A toy tank's gun tilts and turns by hand in a two-part stand; this is the right half. From the tilt axis on the middle plane (x forward, y up, z right), the gun is 20.5 mm half-wide, with a 7 mm trunnion to z 25.5. It carries a 4.5 mm peg, 3 high, at radius 10.5 and 100° when level, which must stop it at 0 and 30°. Its dimples pass (−20.8, 2.7) every 7.5° and want a sprung 4 mm ball. Its belly has a notch at x 9 to 19, y −10 to 3.2. At 30° the launcher under it dips into the neck, to y −20.2 out to z 10.4, and with its motor's housing to y −16 out to z 17.1.

The roof's 20.4 mm bore stands on x −8.5, from y −22 to −28.2, above a 2 mm fork with an 18.2 gap. It takes a 17.5 × 1.5 friction ring, leads, and a 5 mm wide lug in a half-round track of 14 mm radius from y −24.9, which lies to the front and allows 90° of yaw each way. Outside the bore, stay above y −21.5. The left half has a thread at (15.6, −0.4) and a screw's head at (8, −18.2). The gun brings 0.8 J in a fall. Yearly: 100,000.

Splitting the stand lets it close round the trunnions, so the gun needs no loose axle. This half is an ABS moulding with 1.2 mm walls: a faceted cheek, a neck and half of a spigot.

The cheek starts at z 20.9, 0.4 mm from the gun. Its trunnion socket is a little over 7 mm wide. Two ribs run from that socket to the rim and meet the gun's peg at 0 and 30°, each with a buttress behind it. A bored boss at (−20.8, 2.7) guides the ball and its spring.

The spigot is 20 mm across with a 15 mm bore for the leads. Its ring groove has a 17.7 mm floor, so the ring is squeezed from 1.5 to 1.35 mm, a tenth. Below, a 17.8 mm groove takes the fork. With the left half it forms a lug of 13.5 mm reach, which ends the yaw in the roof's track.

The foot round the spigot lies at y −21.15 at the side, and the mould's draft brings it down to −21.48 at the joint, just inside its limit and 0.5 mm above the roof. From −21.45 it would come down to −21.8, 0.3 mm too low and only 0.2 mm above the roof. Behind x −12 the tilted launcher passes close above, so the floor's inside is sunk 0.3 mm there, out to z 16; that leaves the floor 0.9 mm thick. The screw at (8, −18.2) is raised 0.3 mm too, to y −17.9, or the wall under its head's recess in the left half would thin from 0.6 to 0.3 mm at the mouth. The left half's designer is asked to raise that half's foot and this screw's head by the same 0.3 mm, and to sink its floor alike: the halves only fit together if both are changed.

One screw boss crosses to the left half through the notch in the gun's belly. The wall is doubled where the cheek leaves the neck, which a fall loads most.

The part in CadQuery (millimetres):

```python
"""Right pedestal half. Each half takes one screw's head and the other screw's thread."""

import math
import cadquery as cq


def polar(radius, angle, centre=(0, 0)):
    return centre[0] + radius * math.cos(math.radians(angle)), centre[1] + radius * math.sin(math.radians(angle))


WALL = 1.2
DRAFT, HIDDEN_DRAFT = math.tan(math.radians(1)), math.tan(math.radians(0.7))
SHUT_OFF = math.tan(math.radians(3))  # the edges of windows, where the mould's halves shut on each other
CORNER_R = WALL / 2
SCREW_D = 2.3
PILOT_D = 1.8
CLEAR_D = 2.5
RECESS_D = 4.8
BOSS_D = 2 * SCREW_D
GROOVE_W, GROOVE_DEEP = 1.0, 0.4
ROOF = 117.5
YAW_X = -16
COLLAR_FOOT = 111.3
RETAINER_T = 2
SPIGOT_D = 20
SPIGOT_GROOVE_D = 17.8
SPIGOT_BORE = 15
YAW_LUG = (13.5, 2.5, 114.9)  # reach, half-width, foot
PIVOT = (-7.5, 0, 139.5)  # the pitch axis in the product's frame
PITCH_POSE = 7.5
PITCH_MOST = 30
GUN_HALF = 20.5
TRUNNION_D = 7
STOP_PEG = (10.5, 100)  # radius, angle
STOP_PEG_D, STOP_BUTTRESS = 4.5, 6
DETENT = (21, 165)  # radius, angle
CHEEK_GAP, CHEEK_FACE = GUN_HALF + 0.4, 29.5
CHEEK = [(-37.3, 11.5), (-33, 15.8), (9.5, 17.4), (19.6, 8), (19.6, -4), (15, -9), (-4, -17), (-32.5, -4)]
CHEEK_BEVELS = [(22.5, 0), (26.8, [3, 2.5, 5, 8.3, 6.8, 6.2, 6.9, 3]), (CHEEK_FACE, [7.5, 5, 10, 12.6, 10.8, 9, 9.8, 9])]  # half-width, inset of each edge
CHEEK_BROW = [(22.6, [(-12.5, 15.6), (-11.5, 16.5), (-9, 17.6), (6, 18.2), (7.4, 17), (7.4, 15.6)]), (25.2, [(-10, 14.6), (5.5, 15.2), (5.5, 14.2), (-10, 13.8)])]  # a step in its top edge
CHEEK_LINES = [*[[(x, y), (x + 2.8, y - 2.9)] for x, y in ((-25.5, -1), (-21.5, -2.6), (-17, -4.5))], [(8.3, 15.8), (16, 8.8)], [(7, 14.6), (13, 9.2)]]
CHEEK_PANELS = [[(-21.5, 10.2), (-9.5, 10.2), (-2, 5.8), (-6, -3.2), (-21.5, 1.8)], [(-6.5, 11), (0.3, 11.2), (5.6, 6), (3, 5.2)]]
HEX_BOSS_D, HEX_BOSS_H = 12.6, 1.6
HEX_SOCKET = 7  # across flats
NECK_FOOT, NECK_HALF = ROOF + 0.85 - PIVOT[2], 18.7  # draft brings the foot 0.33 lower at the joint
NECK = [(16.5, [(-28.6, -19), (11.3, -19), (11.3, -5), (-28.6, -5)]), (NECK_HALF, [(-27.4, -18.9), (10.2, -18.9), (10.2, -5.1), (-27.4, -5.1)])]
PLINTH = [(NECK_HALF + 0.1, [(-32, NECK_FOOT), (14.2, NECK_FOOT), (11.9, -14.6), (-29.2, -14.6)]), (21.4, [(-31.8, NECK_FOOT + 0.06), (14, NECK_FOOT + 0.06), (13.9, -20.5), (-31.6, -20.5)])]
PLINTH_LINES = [[(-22.3, -20.6), (-19.8, -16), (-12.5, -16.2), (-7.5, -20.6)]]
GUN_ROOM = [(-45, -17), (-26, -17), (-22, -14.2), (-13.6, -14.2), (-13.3, -13.2), (5, -11.6), (30, -11.6), (30, 30), (-45, 30)]  # where the gun swings between the cheeks
CHEEK_ROOT = (-22, 8, -17.6, -14.8)  # a gusset where the cheek stands on the plinth
CHEEK_SCREW = polar(15.6, PITCH_POSE - 9)
CHEEK_TOE = [(-20, -13), (-13, -16), (0, -17.5), (14, -12), (14, -5.8), (6, -8.8), (-2, -13.4), (-13, -10.8), (-20, -9.6)]  # and its wall is doubled where it leaves the neck
NECK_SCREW = (8, -17.9)
FLOOR_SINK = (-28, -12, 16, 0.9)  # under the tilted launcher: x from, to, reach from the joint, and the floor's thickness there
YAW_RING = (17.5, 1.5)  # friction ring: bore, cord
YAW_RING_Z = 113.4
DETENT_D = 4  # a steel ball
RING_STRETCH = 0.2  # a groove is so much wider across than its ring's bore


def inset(outline, by):
    """An outline with its edges moved inward, all alike or each by its own amount."""
    count = len(outline)
    by = by if isinstance(by, (list, tuple)) else [by] * count
    edges = list(zip(outline, [*outline[1:], outline[0]]))
    turn = math.copysign(1, sum(a[0] * b[1] - b[0] * a[1] for a, b in edges))
    lines = []
    for (a, b), step in zip(edges, by):
        nx, ny = turn * (a[1] - b[1]) / math.dist(a, b), turn * (b[0] - a[0]) / math.dist(a, b)
        lines.append((nx, ny, nx * a[0] + ny * a[1] + step))
    return [((c * e - b * f) / (a * e - b * d), (a * f - c * d) / (a * e - b * d))
            for (a, b, c), (d, e, f) in zip([lines[-1], *lines[:-1]], lines)]


def polyhedron(polygons):
    """A solid bounded by flat polygons."""
    faces = [cq.Face.makeFromWires(cq.Wire.makePolygon([cq.Vector(*p) if isinstance(p, tuple) else p for p in polygon], close=True)) for polygon in polygons]
    return cq.Workplane(obj=cq.Solid.makeSolid(cq.Shell.makeShell(faces)).fix())


def faceted(*rings):
    """A loft with flat facets through rings of corners."""
    polygons = [rings[0], rings[-1]]
    for low, high in zip(rings, rings[1:]):
        polygons += [[low[k - 1], low[k], high[k], high[k - 1]] for k in range(len(low))]
    return polyhedron(polygons)


def pad(outline, *levels):
    """An outline extruded along z with bevels: each level is (z, inset)."""
    return faceted(*[[(x, y, z) for x, y in inset(outline, by)] for z, by in levels])


def wall(outline, root, tip):
    """An outline extruded from root to tip, with draft."""
    return pad(outline, (root, 0), (tip, abs(tip - root) * HIDDEN_DRAFT))


def opening(outline, seam, head):
    """A window in a moulding, to this outline at its head. Its edges lean outward to the seam."""
    return pad(outline, (seam, -abs(head - seam) * SHUT_OFF), (head, 0))


def at(solid, spot):
    return solid.translate((spot[0], spot[1], 0))


def rect(x0, x1, y0, y1):
    return [(x0, y0), (x1, y0), (x1, y1), (x0, y1)]


def block(x0, x1, y0, y1, z0, z1):
    return cq.Workplane("XY", origin=(x0, y0, z0)).box(x1 - x0, y1 - y0, z1 - z0, centered=False)


def hexagon(across_flats):
    return [polar(across_flats / math.sqrt(3), 60 * k) for k in range(6)]


def turned(*profile):
    """A profile of (radius, z) revolved about z."""
    return cq.Workplane("XZ").polyline(profile).close().revolve(360, (0, 0, 0), (0, 1, 0))


def rod(d, z0, z1):
    return cq.Workplane("XY", origin=(0, 0, z0)).circle(d / 2).extrude(z1 - z0)


def post(d, root, tip):
    """A boss or core pin, d across at its tip, with draft."""
    return turned((0, root), (d / 2 + abs(tip - root) * HIDDEN_DRAFT, root), (d / 2, tip), (0, tip))


def pilot(mouth, floor, d=PILOT_D):
    """The hole for a tapping screw, with its lead-in."""
    lead = mouth + math.copysign(0.3, floor - mouth)
    taper = abs(floor - mouth) * HIDDEN_DRAFT / 2
    return turned((0, mouth), (d / 2 + 0.3, mouth), (d / 2 + taper, lead), (d / 2 - taper, floor), (0, floor))


def facet_planes(corners):
    """The facets of the convex hull round some corners, each as its outward normal and a spot on it."""
    corners = [cq.Vector(*corner) for corner in corners]
    planes = []
    for k, a in enumerate(corners):
        for m, b in enumerate(corners[:k]):
            for c in corners[:m]:
                normal = (b - a).cross(c - a)
                if normal.Length < 1e-3:
                    continue
                normal = normal.normalized()
                heights = [(p - a).dot(normal) for p in corners]
                if min(heights) > -1e-6:
                    normal = normal * -1
                elif max(heights) > 1e-6:
                    continue
                if all((normal - known).Length > 1e-4 for known, _ in planes):
                    planes.append((normal, a))
    return planes


def armour(corners, by=0.0):
    """The faceted loft round some corners; with by, every facet is moved inward, which gives the room inside a shell."""
    planes = [(normal, spot - normal * by) for normal, spot in facet_planes(corners)]
    polygons = []
    for own, centre in planes:
        frame = cq.Plane(centre, None, own)
        ring = [frame.toWorldCoords(p) for p in rect(-400, 400, -400, 400)]
        for normal, spot in planes:
            if normal is own:
                continue
            out = [(p - spot).dot(normal) for p in ring]
            kept = []
            for k, p in enumerate(ring):
                if (out[k] > 0) != (out[k - 1] > 0):
                    kept.append(p + (ring[k - 1] - p) * (out[k] / (out[k] - out[k - 1])))
                if out[k] <= 0:
                    kept.append(p)
            ring = kept
        ring = [p for k, p in enumerate(ring) if (p - ring[k - 1]).Length > 1e-6]
        if len(ring) > 2:
            polygons.append(ring)
    return polyhedron(polygons)


def room_within(corners, thick):
    """The room inside a faceted shell that is open downward, with a radius on each hard edge."""
    room = armour(corners, thick)
    plain = room.val()
    foot = plain.BoundingBox().zmin
    for edge in plain.Edges():
        one, other = [face.normalAt() for face in plain.Faces() if any(edge.isSame(e) for e in face.Edges())]
        angle = one.getAngle(other)
        if edge.Center().z > foot + 0.1 and math.degrees(angle) > 42:
            out = (one + other).normalized()
            run = (edge.endPoint() - edge.startPoint()).normalized()
            c, s = math.cos(angle / 2), math.sin(angle / 2)
            back = CORNER_R / c  # from the corner to the radius's centre
            cutter = (
                cq.Workplane(cq.Plane(edge.startPoint() - run * 5, out, run))
                .moveTo(CORNER_R * c - back, -CORNER_R * s)
                .threePointArc((CORNER_R - back, 0), (CORNER_R * c - back, CORNER_R * s))
                .lineTo((CORNER_R + 1) * c - back, (CORNER_R + 1) * s)
                .lineTo(2, 0)
                .lineTo((CORNER_R + 1) * c - back, -(CORNER_R + 1) * s)
                .close()
                .extrude(edge.Length() + 10)
            )
            room = cq.Workplane(obj=max(room.cut(cutter).solids().vals(), key=lambda solid: solid.Volume()))
    return room


def half_shell(*rings):
    """The corners of a moulded half: outlines at their heights above the parting, drafted down past it."""
    high, first = rings[0]
    return [(x, y, -3) for x, y in inset(first, -(high + 3) * DRAFT)] + [(x, y, z) for z, outline in rings for x, y in outline]


def united(solids):
    first, *rest = solids
    for solid in rest:
        first = first.union(solid)
    return first


def surface(planes, x, y):
    """Height and normal of an armour plate over a spot."""
    heights = [(spot.z - (normal.x * (x - spot.x) + normal.y * (y - spot.y)) / normal.z, normal) for normal, spot in planes if normal.z > 1e-4]
    return min(heights, key=lambda top: top[0])


def panel_lines(lines, corners):
    """V-cutters that follow lines over a plate's facets."""
    planes = facet_planes(corners)
    vee = [(-GROOVE_DEEP, 0), (GROOVE_DEEP, GROOVE_W), (GROOVE_DEEP, -GROOVE_W)]
    cutters = []
    for line in lines:
        for a, b in zip(line, line[1:]):
            steps = math.ceil(math.dist(a, b) / 0.25)
            runs = []
            for k in range(steps + 1):
                x, y = a[0] + (b[0] - a[0]) * k / steps, a[1] + (b[1] - a[1]) * k / steps
                z, normal = surface(planes, x, y)
                if not runs or runs[-1][0] is not normal:
                    runs.append((normal, []))
                runs[-1][1].append(cq.Vector(x, y, z))
            for normal, run in runs:
                if len(run) > 2 and normal.z > 0.3:
                    way = run[-1] - run[0]
                    frame = cq.Plane(run[0], normal, way)
                    cutters.append(cq.Workplane(frame).workplane(offset=-0.25).polyline(vee).close().extrude(way.Length + 0.5))
    return cutters


def posed(shape):
    return shape.rotate((0, 0, 0), (0, 0, 1), PITCH_POSE)


def cheek_corners():
    return half_shell(*[(z, inset(CHEEK, by)) for z, by in CHEEK_BEVELS])


def pedestal_plates(by=0.0, form=armour):
    return united([posed(form(cheek_corners(), by)), form(half_shell(*NECK), by), form(half_shell(*PLINTH), by)])


def upright(solid):
    """Stands a solid that is drawn at the product's heights on the yaw axis."""
    return solid.rotate((0, 0, 0), (1, 0, 0), -90).translate((YAW_X - PIVOT[0], -PIVOT[2], 0))


def pedestal_skin():
    outer, groove, seat, foot = SPIGOT_D / 2, SPIGOT_GROOVE_D / 2, (YAW_RING[0] + RING_STRETCH) / 2, COLLAR_FOOT - RETAINER_T - 0.1
    skin = pedestal_plates().union(posed(armour(half_shell(*CHEEK_BROW))))
    panels = [pad(panel, (CHEEK_FACE + 0.1, -0.1), (CHEEK_FACE - GROOVE_DEEP, 0.4)) for panel in CHEEK_PANELS]
    for cutter in [posed(cutter) for cutter in panel_lines(CHEEK_LINES, cheek_corners()) + panels] + panel_lines(PLINTH_LINES, half_shell(*PLINTH)):
        skin = skin.cut(cutter)
    boss = pad([polar(HEX_BOSS_D / 2, 22.5 + 45 * k) for k in range(8)], (CHEEK_FACE - 1.1, 0), (CHEEK_FACE + 0.7, 0.1), (CHEEK_FACE + HEX_BOSS_H, 1))
    socket = pad(hexagon(HEX_SOCKET), (CHEEK_FACE + HEX_BOSS_H, 0), (CHEEK_FACE + 0.1, 0.5))
    spigot = turned((0, foot - 1.4), (outer - 0.5, foot - 1.4), (outer, foot - 0.9), (outer, foot), (groove, foot), (groove, COLLAR_FOOT + 0.1), (outer, COLLAR_FOOT + 0.1),
                    (outer, YAW_RING_Z - 1), (seat, YAW_RING_Z - 1), (seat, YAW_RING_Z + 1), (outer, YAW_RING_Z + 1), (outer, ROOF + 0.9), (0, ROOF + 0.9))
    lug = block(0, YAW_LUG[0], -YAW_LUG[1], YAW_LUG[1], YAW_LUG[2], ROOF + 0.9)
    return (
        skin.union(posed(boss))
        .cut(posed(socket))
        .union(upright(spigot))
        .union(upright(lug))
        .cut(at(post(RECESS_D - 0.1, 35, 2), CHEEK_SCREW))
    )


def stop_ribs(angle, way):
    """A rib from the trunnion's socket to the cheek's rim, which the gun's peg meets at this angle, and its buttress."""
    face, radius = STOP_PEG_D / 2 + 0.02, STOP_PEG[0]
    outlines = rect(1, 2 * radius, way * face, way * (face + 1.4)), rect(radius - 0.7, radius + 0.7, way * (face + 0.5), way * (face + STOP_BUTTRESS))
    return [wall(outline, CHEEK_FACE, CHEEK_GAP).rotate((0, 0, 0), (0, 0, 1), angle) for outline in outlines]


def gun_room():
    return opening(GUN_ROOM, -1, CHEEK_GAP)


def spigot_bore():
    return upright(rod(SPIGOT_BORE, COLLAR_FOOT - RETAINER_T - 2.5, ROOF + 3))


def floor_sink():
    """The floor's inside lies lower here, parallel to its drafted underside."""
    start, end, reach, thick = FLOOR_SINK
    floor = NECK_FOOT - (PLINTH[0][0] - reach) * DRAFT + thick
    return pad(rect(start, end, floor, floor + 1), (-1, -(reach + 1) * DRAFT), (reach, 0))


skin = pedestal_skin()
half = (
    skin.cut(pedestal_plates(WALL, room_within))
    .cut(block(-50, 50, -40, 30, -15, 0))
    .cut(gun_room())
    .cut(spigot_bore())
    .cut(floor_sink())
)

detent_spot = polar(DETENT[0], DETENT[1] + PITCH_POSE)
fittings = [post(TRUNNION_D + 2.6, CHEEK_FACE, CHEEK_GAP - 0.2), at(post(RECESS_D + 1.8, CHEEK_FACE, 0), CHEEK_SCREW), at(post(BOSS_D, CHEEK_FACE, 0), NECK_SCREW)]
fittings += [wall(rect(*CHEEK_ROOT), CHEEK_FACE, NECK_HALF - WALL - 0.1), wall(CHEEK_TOE, CHEEK_FACE, NECK_HALF - 0.5).cut(gun_room())]
fittings += stop_ribs(STOP_PEG[1], -1) + stop_ribs(STOP_PEG[1] + PITCH_MOST, 1) + [wall(rect(-0.7, 0.7, CHEEK_ROOT[3] - 1, 0), CHEEK_FACE, CHEEK_GAP)]
fittings.append(at(post(DETENT_D + 2.2, CHEEK_FACE, CHEEK_GAP), detent_spot))

trunnion_socket = turned((0, CHEEK_GAP - 0.2), (TRUNNION_D / 2 + 0.45, CHEEK_GAP - 0.2), (TRUNNION_D / 2 + 0.12, CHEEK_GAP + 0.2), (TRUNNION_D / 2 + 0.04, CHEEK_FACE - WALL), (0, CHEEK_FACE - WALL))
half = (
    half.union(united(fittings).intersect(skin))
    .cut(trunnion_socket)
    .cut(at(rod(CLEAR_D, 0, 2), CHEEK_SCREW))
    .cut(at(pilot(0, NECK_HALF - WALL), NECK_SCREW))
    .cut(at(post(DETENT_D, CHEEK_GAP, CHEEK_FACE - WALL), detent_spot))
)

result = half
```
